- Sits between two round housings of a robot's forearm and carries a servo motor inside the rear one. Datum: rear housing's front face, z 0, on the common axis; angles from x.
- Rear housing: bore Ø94, outside Ø124, four M5 threads on 114 mm at 45°.
- Front housing: bore Ø88, face at z 10, same outside. The M5 screws come through from it.
- Two 4 mm pins at radius 57, at 58° and -18°, line up all three.
- Motor: Ø54, 1.25 kg, face at z -3, pilot Ø22 x 3, four M3 threads on 38 mm. A Ø18 coupling socket turns from z 7 onward.
- An 11 mm conduit passes at radius 60, at -98°, and is laid in from outside.
- Load across the joint: 90 N m twisting at peak, about 40 N m bending.
- Quantity: 400 a year.

Carrying the motor on its own ring lets motor and shaft be assembled in the open and then slid into the housing. The ring is turned from 6061 in two chuckings; both spigots and the motor's pilot bore lie on one axis.

The rim is 10 mm thick and clamped between the housings by the through screws. Spigots 3 mm long centre it in the Ø94 and Ø88 bores. The web that holds the motor is 8 mm thick and set back to z 5, which leaves 2 mm to the turning socket. A Ø72 recess in front gives room for the motor's screw heads.

The pins go through reamed holes and fix the angle. They stand 76° apart, so the lever between them is 2 × 57 × sin 38° = 70.2 mm. If they took the whole 90 N m alone, each would carry 90 / 0.0702 = 1280 N, or 32 MPa on the 4 x 10 mm of aluminium behind it. A 12 mm slot, open at the edge, lets the conduit be laid in sideways.

The model, in FreeCAD:

```python
"""Motor ring. The rear housing's front face, z 0 in the brief, lies at z 703 here."""

import math
import FreeCAD as App
import Part
from FreeCAD import Vector

EDGE = 0.5
SPIGOT_GAP = 0.07
CLEAR = {3: 3.4, 5: 5.5}


def polar(r, angle):
    return r * math.cos(math.radians(angle)), r * math.sin(math.radians(angle))


def circle(r, count, start=0):
    return [polar(r, start + 360 * k / count) for k in range(count)]


def turned(profile):
    """Revolves (radius, height) points about Z."""
    points = [Vector(r, 0, z) for r, z in profile]
    face = Part.Face(Part.makePolygon(points + points[:1]))
    return face.revolve(Vector(0, 0, 0), Vector(0, 0, 1), 360)


def broken(profile, size=EDGE):
    """A turned profile, counterclockwise, with its square outside corners chamfered."""
    out, count = [], len(profile)
    for k, p in enumerate(profile):
        corner = Vector(p[0], p[1], 0)
        a, b = (Vector(*profile[(k + i) % count], 0) - corner for i in (-1, 1))
        cut = min(size, 0.4 * a.Length, 0.4 * b.Length)
        a.normalize()
        b.normalize()
        if b.cross(a).z > 0.9:
            out += [(p[0] + cut * v.x, p[1] + cut * v.y) for v in (a, b)]
        else:
            out.append(p)
    return out


def drill(points, d, top, depth):
    """Cutters for through holes, running past both faces."""
    return [Part.makeCylinder(d / 2, depth + 1.5, Vector(x, y, top - depth - 0.5)) for x, y in points]


SMALL_PILOT_D = 22
SMALL_MOTOR_PCD = 38
ROLL_PILOT_R = 47
FRONT_R = 62
RING_Z = 703
NECK_Z = 713
NECK_PILOT_R = 44
FRONT_BOLTS = circle(57, 4, 45)
CONDUIT_R = 60
CONDUIT_ANGLE = -98
GROOVE_W = 12
CONDUIT_AT = polar(CONDUIT_R, CONDUIT_ANGLE)
NECK_DOWELS = [polar(57, a) for a in (58, -18)]
GROOVE = [CONDUIT_AT, (CONDUIT_AT[0], CONDUIT_AT[1] - 12)]


def groove(start, end):
    """The conduit is laid into it from below."""
    (x, y1), (_, y0) = GROOVE
    r = GROOVE_W / 2
    a, b = Vector(x + r, y0, start), Vector(x + r, y1, start)
    c, d = Vector(x - r, y1, start), Vector(x - r, y0, start)
    slot = Part.Wire([
        Part.LineSegment(a, b).toShape(),
        Part.Arc(b, Vector(x, y1 + r, start), c).toShape(),
        Part.LineSegment(c, d).toShape(),
        Part.Arc(d, Vector(x, y0 - r, start), a).toShape(),
    ])
    return Part.Face(slot).extrude(Vector(0, 0, end - start))


BEND_MOTOR_Z = RING_Z - 3
MOTOR_RING = broken([
    (SMALL_PILOT_D / 2, BEND_MOTOR_Z),
    (ROLL_PILOT_R - SPIGOT_GAP, BEND_MOTOR_Z),
    (ROLL_PILOT_R - SPIGOT_GAP, RING_Z),
    (FRONT_R, RING_Z),
    (FRONT_R, NECK_Z),
    (NECK_PILOT_R - 0.02, NECK_Z),
    (NECK_PILOT_R - 0.02, NECK_Z + 3),
    (36, NECK_Z + 3),
    (36, BEND_MOTOR_Z + 8),
    (SMALL_PILOT_D / 2, BEND_MOTOR_Z + 8),
])
MOTOR_RING_HOLES = {
    "rim": (FRONT_BOLTS, CLEAR[5], NECK_Z, NECK_Z - RING_Z),
    "motor": (circle(SMALL_MOTOR_PCD / 2, 4, 45), CLEAR[3], BEND_MOTOR_Z + 8, 8),
    "dowels": (NECK_DOWELS, 4, NECK_Z, NECK_Z - RING_Z),
}

plate = turned(MOTOR_RING)
plate = plate.cut(groove(RING_Z, NECK_Z))
for holes in MOTOR_RING_HOLES.values():
    plate = plate.cut(drill(*holes))

result = plate
Part.show(result)
```
